A light indoor rover that turns by skidding runs on six of these, 6,000 a year. Each fits a rim 25 mm wide with a seat of 51 mm diameter and 2.5 mm width at either edge and a band of up to 53.2 mm between them, and must put the axle 32.5 mm above the floor. It carries about 2 N standing and 20 N in a knock, pulls with up to 2.7 N, has to grip hard floors and the edges of low steps, and is fitted without glue.

Grip and a fit without glue both point to soft rubber. I use natural rubber, compression-moulded, 65 mm across and 25 mm wide.

The two beads are 2.5 mm wide and have a bore of 49.5 mm. On the 51 mm seats they stretch by 3%, and that tension holds the tyre. A chamfer at each bead's edge helps it over the rim.

Between the beads the tyre is hollow, with a wall of 1.8 mm under the tread. This leaves 3.2 mm of air above the rim's band, so a knock is cushioned before it reaches the rim. The rubber stretches enough to come off the core that forms this hollow.

The tread has four rows of 25 blocks, 0.9 mm high. The outer rows are straight and give edges that catch on a step; the inner rows slant and form chevrons. The crown is flat for 11.5 mm and the shoulders are round. Four mould segments draw outward to free the blocks.

CAD program (build123d, mm):

```python
"""Tyre. The origin is the tyre's middle."""

import math
from build123d import *

WHEEL_D = 65
WHEEL_W = 25
RIM_D, BEAD_W = 51, 2.5
BAND_D = 53.2  # keeps the tyre's beads apart
CROWN_FLAT, SHOULDER_R, SIDEWALL_R = 11.5, 13, 0.6
TYRE_WALL, TREAD_H = 1.8, 0.9
BEAD_D = 49.5  # unstretched
BLOCKS, BLOCK_L, BLOCK_SLANT = 25, 5.6, 2.4
INNER_ROW, OUTER_ROW = (1, 5.7), (7.2, 11.6)  # from the tyre's middle
CENTRE_RIB = (0.8, 0.4)


def crowned(crown, inner, half_width, sink=0):
    """A section of the tyre: straight at radius inner, flat on the crown and round on the shoulders, these two sunk by sink."""
    radius = SHOULDER_R - sink
    shoulder = crown - SHOULDER_R + math.sqrt(radius ** 2 - (half_width - CROWN_FLAT / 2) ** 2)
    with BuildSketch(Plane.XZ) as section:
        with BuildLine():
            Polyline((shoulder, half_width), (inner, half_width), (inner, -half_width), (shoulder, -half_width))
            Line((crown - sink, -CROWN_FLAT / 2), (crown - sink, CROWN_FLAT / 2))
            for side in (1, -1):
                TangentArc((crown - sink, side * CROWN_FLAT / 2), (shoulder, side * half_width), tangent=(0, side))
        make_face()
    return section.sketch


half, bead, carcass = WHEEL_W / 2, BEAD_D / 2, WHEEL_D / 2 - TREAD_H
with BuildPart() as blocks:
    with BuildSketch(Plane.YZ.offset(bead)):
        for side in (1, -1):
            for (start, end), slant, shift in ((INNER_ROW, BLOCK_SLANT, BLOCK_SLANT), (OUTER_ROW, 0, 0)):
                points = [(shift - BLOCK_L / 2, side * start), (shift + BLOCK_L / 2, side * start),
                          (shift - slant + BLOCK_L / 2, side * end), (shift - slant - BLOCK_L / 2, side * end)]
                Polygon(*points[::side], align=None)
    extrude(amount=WHEEL_D / 2)
    revolve(crowned(WHEEL_D / 2, BAND_D / 2, half), Axis.Z, mode=Mode.INTERSECT)
with BuildPart() as tyre:
    revolve(crowned(WHEEL_D / 2, bead, half, TREAD_H), Axis.Z)
    fillet([wall.outer_wire().edge() for wall in tyre.faces().filter_by(Plane.XY)], SIDEWALL_R)
    chamfer([wall.inner_wires()[0].edge() for wall in tyre.faces().filter_by(Plane.XY)], (RIM_D - BEAD_D) / 2)
    Cylinder(carcass + CENTRE_RIB[1], CENTRE_RIB[0])
    with PolarLocations(0, BLOCKS):
        add(blocks.part)
    revolve(crowned(WHEEL_D / 2, 0, half - BEAD_W, TREAD_H + TYRE_WALL), Axis.Z, mode=Mode.SUBTRACT)

result = tyre.part
```
